- Central body of a six-rotor drone. It joins arms, legs and electronics and keeps rain and dust off them.
- Datum: centre of the arms' plane, z up.
- Six 40 mm tubes, every 60° from +x, at z 0; inner ends at radius 90. Caps hold each down at radii 100 and 146, with M4 screws 25.5 mm either side.
- Each tube may lift 150 N at radius 822. Its leads leave 6 mm below the axis.
- Four leg flanges under z −32, centred at x ±103.6, y ±70; four M4 each, 22 x 36 mm apart.
- Deck at z 26: M3 screws at radius 88.8 (30, 150, 210, 270, 330°) and at y 141.
- Canopy: six M3 at radius 158, z 36, in line with the arms.
- Power board, 120 mm, at z −21; screws at x, y ±38.
- Covered openings: a 70 mm hatch amid the floor, with four 2.9 mm tapping screws at radius 43; 40 x 20 mm ports in nose (+y) and tail at z −9, with such screws at x ±27.
- Lamp window in the tail, z 17 to 27. Grommet holes in the floor: 18 mm for battery leads at radius 74 (−30, 210°), 6 mm for aerials at x ±12, y −128.
- 0 to 40 °C, rinsed daily. 3,000 a year.

The hub has to turn six arm moments into forces that plastic can bear, and offer seats at many heights. An open tub moulded in PA6-GF30 does both in one piece, with 2.4 mm walls and a 3 mm floor.

Each tube lies in two cradles 46 mm apart. At 150 N the inner one takes 150 × 676 / 46 = 2.2 kN, about 15 MPa on its roughly 3.7 mm edge. The cradles are open above, so they need no side cores. A ring wall, 4.4 mm thick at its foot, stops the tubes and ties the six roots together; a 24 mm hole in it passes each arm's leads.

The M4 cap screws pull on brass inserts 8 mm long. Tall bosses are cored from below as well, which keeps their walls even.

The tube entries through the outer wall would need six slides in the mould. They are milled afterwards at 40.3 mm, with a 1 mm lead-in.

This milling passes through the six canopy bosses, so their lower cores end at z −23, which leaves 2.85 mm of plastic below the tubes' ways. Cores up to z 5 would be cut open, and 5.8 mm holes in the underside would lead rinse water to the 0.15 mm gap round the tubes and into the hub. From z −23 to 8 these bosses are moulded solid, about 10 mm thick, and take longer to cool; the milling removes all of that but the lowest 2.85 mm, and with it any voids in the middle.

CAD program (build123d, mm):

```python
"""Hub."""

import functools
import math
from build123d import *

ARMS = 6
ARM_PITCH = 360 / ARMS
ARM_Z = 560
DRAFT = 0.6
SLOPE = math.tan(math.radians(DRAFT))
M4_CLEAR = 4.5
TAPPING_PILOT = 2.3
INSERT_D, INSERT_L, ROOT_INSERT_D, ROOT_INSERT_L = 4, 4, 5, 8  # M3 and M4
ARM_D = 40
INNER_TUBE_R = 90
HUB_HALF = [(38, -174), (53, -168), (117, -131), (134, -61), (172, -33), (172, 33), (134, 61), (115, 132), (53, 168), (38, 174)]
HUB_PLAN = HUB_HALF + [(-x, y) for x, y in reversed(HUB_HALF)]
HUB_FACE, HUB_END = HUB_HALF[4][0], HUB_HALF[-1][1]
HUB_BOTTOM, HUB_TOP = -32, 30
HUB_WALL, HUB_FLOOR_T, HUB_CORNER, HUB_EDGE = 2.4, 3, 8, 3
HUB_FLOOR = HUB_BOTTOM + HUB_FLOOR_T
RIB_T, RIB_TOP = 3.2, 26
RING_T, RING_HOLE_D = 4.4, 24
CHEEK_Y, CHEEK_TOP = 25.5, 16
CRADLES, CRADLE_T, CRADLE_TOP = [100, 146], 4, -3
CANOPY_SCREW_R = 158
BOSS_D = 8
CANOPY_BOSS_Z = 36
DECK_Z = RIB_TOP
DECK_SCREW_R, DECK_SCREW_ANGLES, DECK_NOSE_SCREW = 88.8, [30, 150, 210, 270, 330], (0, 141)
POWER_BOARD_Z = -21
POWER_BOARD_SCREWS = [(x, y) for x in (-38, 38) for y in (-38, 38)]
HATCH_D = 70
BELLY_SCREW_R = 43
LEAD_ANGLES, GROMMET_R, GROMMET_HOLE = [-30, 210], 74, 18
AERIAL_GROMMETS, AERIAL_HOLE = [(-12, -128), (12, -128)], 6
PORT_W, PORT_H, PORT_Z = 40, 20, -9  # opening behind each end cover
COVER_SCREW_X = 27
WINDOW = [(-8, 17), (8, 17), (11, 27), (-11, 27)]
HUB_MOUTH_D, HUB_MOUTH_END, HUB_LEAD_IN = 40.3, 152, 1
SEAL_Z = -6
LEG_LEAN, LEG_Y = 20, 70
SKID_X = 290
CAP_D = 32
SKID_Z = CAP_D / 2
LEG_SPAN = (ARM_Z + HUB_BOTTOM - SKID_Z) / math.cos(math.radians(LEG_LEAN))
LEG_FLANGE_SCREWS = [(x, y) for x in (-11, 11) for y in (-18, 18)]
LEG_TOP_X = SKID_X - LEG_SPAN * math.sin(math.radians(LEG_LEAN))
BASE = (Align.CENTER, Align.CENTER, Align.MIN)
CUT = Mode.SUBTRACT


def polar(r, degrees):
    return r * math.cos(math.radians(degrees)), r * math.sin(math.radians(degrees))


def corners(x0, x1, y0, y1):
    return [(x0, y0), (x1, y0), (x1, y1), (x0, y1)]


def inset(points, by):
    """The polygon with every side moved inward."""
    flat = [Vector(*p[:2]) for p in points]
    turn = math.copysign(1, sum(a.cross(b).Z for a, b in zip(flat, flat[1:] + flat[:1])))
    moved = []
    for k, p in enumerate(flat):
        m, n = (Vector(0, 0, turn).cross(side).normalized() for side in (p - flat[k - 1], flat[(k + 1) % len(flat)] - p))
        q = p + (m + n) * (by / (1 + m.dot(n)))
        moved.append((q.X, q.Y, *points[k][2:]))
    return moved


def outline(points, plane=Plane.XY, radius=0):
    """A sketch through corners (u, v) or (u, v, radius)."""
    with BuildSketch(plane) as sketch:
        Polygon(*[p[:2] for p in points], align=None)
        for u, v, *own in points:
            if r := own[0] if own else radius:
                fillet(sketch.vertices().sort_by_distance((u, v, 0))[0], r)
    return sketch.sketch


def drafted(points, start, end, radius=0, plane=Plane.XY, draft=DRAFT):
    """A prism that has the outline at start and narrows toward end."""
    narrow = inset(points, abs(end - start) * math.tan(math.radians(draft)))
    with BuildPart() as prism:
        loft([outline(points, plane.offset(start), radius), outline(narrow, plane.offset(end), radius)], ruled=True)
    return prism.part


def barrel(points):
    """A profile of (x, r) revolved about X."""
    with BuildPart() as body:
        revolve(outline(points), Axis.X)
    return body.part


def rod(d, z0, z1, mode=Mode.ADD):
    with Locations((0, 0, min(z0, z1))):
        Cylinder(d / 2, abs(z1 - z0), align=BASE, mode=mode)


def boss(d, root, tip, mode=Mode.ADD, draft=DRAFT):
    """A drafted boss or core pin, d across at its tip."""
    wide = d / 2 + abs(tip - root) * math.tan(math.radians(draft))
    with Locations((0, 0, min(root, tip))):
        Cone(*((wide, d / 2) if tip > root else (d / 2, wide)), abs(tip - root), align=BASE, mode=mode)


def facing(at, way):
    """A place whose z axis points along way."""
    return Plane(origin=at, z_dir=way).location


BELLY_SCREWS = [polar(BELLY_SCREW_R, 90 * k) for k in range(4)]
DECK_SCREWS = [polar(DECK_SCREW_R, a) for a in DECK_SCREW_ANGLES] + [DECK_NOSE_SCREW]
ROOT_BOSSES = [(x, y) for x in CRADLES for y in (-CHEEK_Y, CHEEK_Y)]
GROMMETS = [polar(GROMMET_R, a) for a in LEAD_ANGLES]
LEG_SCREWS = [(side * (LEG_TOP_X + x), side * (at + y)) for side in (1, -1) for at in (-LEG_Y, LEG_Y) for x, y in LEG_FLANGE_SCREWS]


@functools.cache
def hub_outside():
    with BuildPart() as body:
        add(drafted(HUB_PLAN, HUB_TOP, HUB_BOTTOM, HUB_CORNER))
        fillet(body.edges().group_by(Axis.Z)[0], HUB_EDGE)
    return body.part


@functools.cache
def hub_room():
    """The inside of the tub, between its ring wall, socket ribs and bosses"""
    half = RIB_T / 2
    root = HUB_FLOOR - 1
    with BuildPart() as cage:
        for x in CRADLES:
            add(drafted(corners(x - CRADLE_T / 2, x + CRADLE_T / 2, -CHEEK_Y, CHEEK_Y), root, CRADLE_TOP))
        add(barrel(corners(0, HUB_FACE, 0, ARM_D / 2)), mode=CUT)
        for y in (-CHEEK_Y, CHEEK_Y):
            add(drafted(corners(INNER_TUBE_R - RING_T + 1, HUB_FACE, y - half, y + half), root, CHEEK_TOP))
        add(drafted(corners(CANOPY_SCREW_R - half, CANOPY_SCREW_R + half, -CHEEK_Y - 1, CHEEK_Y + 1), root, RIB_TOP))
        with Locations(*ROOT_BOSSES):
            boss(2 * ROOT_INSERT_D, root, CHEEK_TOP)
            rod(ROOT_INSERT_D, CHEEK_TOP - ROOT_INSERT_L - 1.5, CHEEK_TOP, CUT)
        with Locations((CANOPY_SCREW_R, 0)):
            boss(BOSS_D + 1, root, CANOPY_BOSS_Z)
            boss(INSERT_D - 0.8, CANOPY_BOSS_Z, 8, CUT)
            rod(INSERT_D, CANOPY_BOSS_Z - INSERT_L - 1, CANOPY_BOSS_Z, CUT)
    ring = [tuple(Vector(INNER_TUBE_R - RING_T / 2, y).rotate(Axis.Z, k * ARM_PITCH))[:2] for k in range(ARMS) for y in (-CHEEK_Y, CHEEK_Y)]
    with BuildPart() as room:
        add(drafted(inset(HUB_PLAN, HUB_WALL - 10 * SLOPE), HUB_TOP + 10, HUB_FLOOR, HUB_CORNER))
        fillet(room.edges().group_by(Axis.Z)[0], 1.2)
        add(drafted(inset(ring, -RING_T / 2), root, RIB_TOP), mode=CUT)
        add(drafted(inset(ring, RING_T / 2), HUB_FLOOR, RIB_TOP, RING_T, draft=-DRAFT))
        with PolarLocations(0, ARMS):
            add(cage.part, mode=CUT)
        with Locations(*DECK_SCREWS):
            boss(BOSS_D, root, DECK_Z, CUT)
            boss(INSERT_D - 0.8, DECK_Z, 6)
            rod(INSERT_D, DECK_Z - INSERT_L - 1, DECK_Z)
        with Locations(*POWER_BOARD_SCREWS):
            boss(BOSS_D - 1, root, POWER_BOARD_Z, CUT)
            rod(TAPPING_PILOT, HUB_FLOOR - 0.5, POWER_BOARD_Z)
        with Locations(*BELLY_SCREWS):
            boss(BOSS_D - 1, root, HUB_FLOOR + 4, CUT)
        with GridLocations(2 * COVER_SCREW_X, 2 * (HUB_END - 3.9), 2, 2):  # ribs for the end covers' screws
            add(drafted(corners(-2.8, 2.8, -2.1, 2.1), root, PORT_Z + 3.5), mode=CUT)
    return room.part


def hub_side_cores(end):
    """The cable port and screw holes in the tail or nose wall, and the tail's lamp window."""
    with BuildPart() as cores:
        wall = Plane(origin=(0, end * HUB_END, 0), x_dir=(-end, 0, 0), z_dir=(0, end, 0))
        add(drafted(corners(-PORT_W / 2, PORT_W / 2, PORT_Z - PORT_H / 2, PORT_Z + PORT_H / 2), 2, -6, 4, wall))
        with Locations(*[wall.location * Pos(x, PORT_Z) for x in (-COVER_SCREW_X, COVER_SCREW_X)]):
            rod(TAPPING_PILOT, -6, 2)
        if end < 0:
            add(drafted(WINDOW, 2, -6, 1.5, wall))
    return cores.part


@functools.cache
def hub_moulding():
    with BuildPart() as hub:
        add(hub_outside())
        with PolarLocations(CANOPY_SCREW_R, ARMS):
            rod(BOSS_D + 4, HUB_TOP, CANOPY_BOSS_Z + 1)
        add(hub_room(), mode=CUT)
        rod(HATCH_D, HUB_BOTTOM, HUB_FLOOR, CUT)
        for places, d in ((GROMMETS, GROMMET_HOLE), (AERIAL_GROMMETS, AERIAL_HOLE), (LEG_SCREWS, M4_CLEAR)):
            with Locations(*places):
                rod(d, HUB_BOTTOM, HUB_FLOOR, CUT)
        with Locations(*BELLY_SCREWS):
            rod(TAPPING_PILOT, HUB_BOTTOM, HUB_FLOOR + 4, CUT)
        with Locations(*DECK_SCREWS):  # the tall bosses are cored from both ends
            boss(INSERT_D, HUB_BOTTOM, 3, CUT)
        with PolarLocations(CANOPY_SCREW_R, ARMS):  # these cores end below the tubes' milled ways, to keep water out
            boss(ROOT_INSERT_D, HUB_BOTTOM, -23, CUT)
        with PolarLocations(0, ARMS):
            with Locations(*ROOT_BOSSES):
                boss(ROOT_INSERT_D, HUB_BOTTOM, 4, CUT)
        for end in (-1, 1):
            add(hub_side_cores(end), mode=CUT)
    return hub.part


with BuildPart() as hub:
    add(hub_moulding())
    r = HUB_MOUTH_D / 2
    with PolarLocations(0, ARMS):  # the ways for tubes and leads are milled, in place of six slanting side cores
        add(barrel([(HUB_MOUTH_END, 0), (HUB_MOUTH_END, r), (HUB_FACE - HUB_LEAD_IN, r), (HUB_FACE, r + HUB_LEAD_IN), (HUB_FACE, 0)]), mode=CUT)
        with Locations(facing((INNER_TUBE_R, 0, SEAL_Z), (1, 0, 0))):
            rod(RING_HOLE_D, -RING_T, 0, CUT)

result = hub.part
```
